A 1.249 mm ceramic ferrule, 6.4 long and polished square, is carried by a small floating piece inside its plug. The plug has a conical seat of 30° half-angle; zero is where that cone would be 1.8 wide. Behind the cone a hexagonal hole, 2.75 across flats, runs from 0.8 to 2.85. The ferrule's rear end belongs at 1.45. A spring, 1.7 inside and 2.4 outside, presses from 2.0 and ends at 6.9 on a post with a 1.7 bore. A fixed rim round a 2.5 pocket stands at 3.0 and must stop the piece after 1.0 of travel. A PTFE tube, 1.2 bore and 0.1 wall, has to be held on its rear, to guide epoxy and a 0.9 buffered fibre. The spring presses with up to 6.5 N; 500,000 a year are needed.

Hexagon bar of C360 brass, 2.6 across flats, already has the keying shape, so everything else is turned in one set-up, and the piece is nickel-plated. The end face is square-polished, so 0.15 of play in the hexagon does no harm.

The nose is a 30° cone that starts at 1.8 and centres the ferrule each time the spring returns it. The flange is 2.0 long; its corners, 3.0 across, overlap the 2.5 pocket and stop on the rim.

The ferrule's seat is 1.234, a press of 0.015 before plating, and is sized by a broach. A 1.2 pilot goes 0.4 deeper, for shavings and epoxy. The 1.62 tail guides the spring and ends at 4.4. A nipple of 1.35, coned to 1.15, holds the tube and ends at 5.8, so it stays 0.1 clear of the post at full travel.

The part in OpenSCAD (millimetres):

```openscad
// LC barrel.

$fn = 96;

EDGE = 0.2;  // broken edges
LEAD = 0.3;  // lead-ins of fits
SEAT_GRIP = 0.015;

// the coned nipple that holds the guide tube
NIPPLE_D = 1.35;
NIPPLE_L = 1.4;
NIPPLE_TIP_D = 1.15;
GLUE_BORE = 1;

LC_FERRULE_D = 1.249;
LC_FERRULE_L = 6.4;
LC_FERRULE_FREE = 4.95;

LC_BARREL_HEX = 2.6;
LC_BARREL_HEX_L = 2;
LC_CONE_D = 1.8;
LC_CONE_ANGLE = 30;
LC_TAIL_D = 1.62;
LC_TAIL_END = 4.4;

LC_SEAT_D = LC_FERRULE_D - SEAT_GRIP;
LC_SEAT_L = LC_FERRULE_L - LC_FERRULE_FREE;
LC_PILOT_D = 1.2;
LC_PILOT_L = LC_SEAT_L + 0.4;  // room for shavings and epoxy behind the ferrule, which is pressed in to a gauge

eps = 0.01;

function last(list) = list[len(list) - 1];

// Round piece, solid from the axis out to a contour of [diameter, z] corners.
module full(contour) {
    rotate_extrude()
        polygon(concat(
            [[0, contour[0][1]]],
            [for (p = contour) [p[0] / 2, p[1]]],
            [[0, last(contour)[1]]]
        ));
}

function across_corners(flats) = flats / cos(30);

// A hexagon flange with the ferrule's seat, the tail that guides the spring, and the nipple for the guide tube.
module ferrule_carrier(nose, flats, flange_l, tail_d, tail_end, seat) {
    end = tail_end + NIPPLE_L;
    nipple = [[NIPPLE_D, tail_end], [NIPPLE_D, end - LEAD], [NIPPLE_TIP_D, end]];

    difference() {
        intersection() {
            full(concat(nose, [[tail_d, flange_l], [tail_d, tail_end]], nipple));
            translate([0, 0, -eps])
                cylinder(d = across_corners(flats), h = end + 2 * eps, $fn = 6);
        }
        full(concat(
            [[seat[0][0], -eps]],
            seat,
            [[GLUE_BORE, last(seat)[1]], [GLUE_BORE, end + eps]]
        ));
    }
}

// the cone runs on past the hexagon's corners, up to the back of the flange
nose = [
    [LC_CONE_D, 0],
    [LC_CONE_D + 2 * LC_BARREL_HEX_L * tan(LC_CONE_ANGLE), LC_BARREL_HEX_L]
];
seat = [
    [LC_SEAT_D + EDGE, 0],
    [LC_SEAT_D, EDGE / 2],
    [LC_SEAT_D, LC_SEAT_L],
    [LC_PILOT_D, LC_SEAT_L],
    [LC_PILOT_D, LC_PILOT_L]
];

ferrule_carrier(nose, LC_BARREL_HEX, LC_BARREL_HEX_L, LC_TAIL_D, LC_TAIL_END, seat);
```
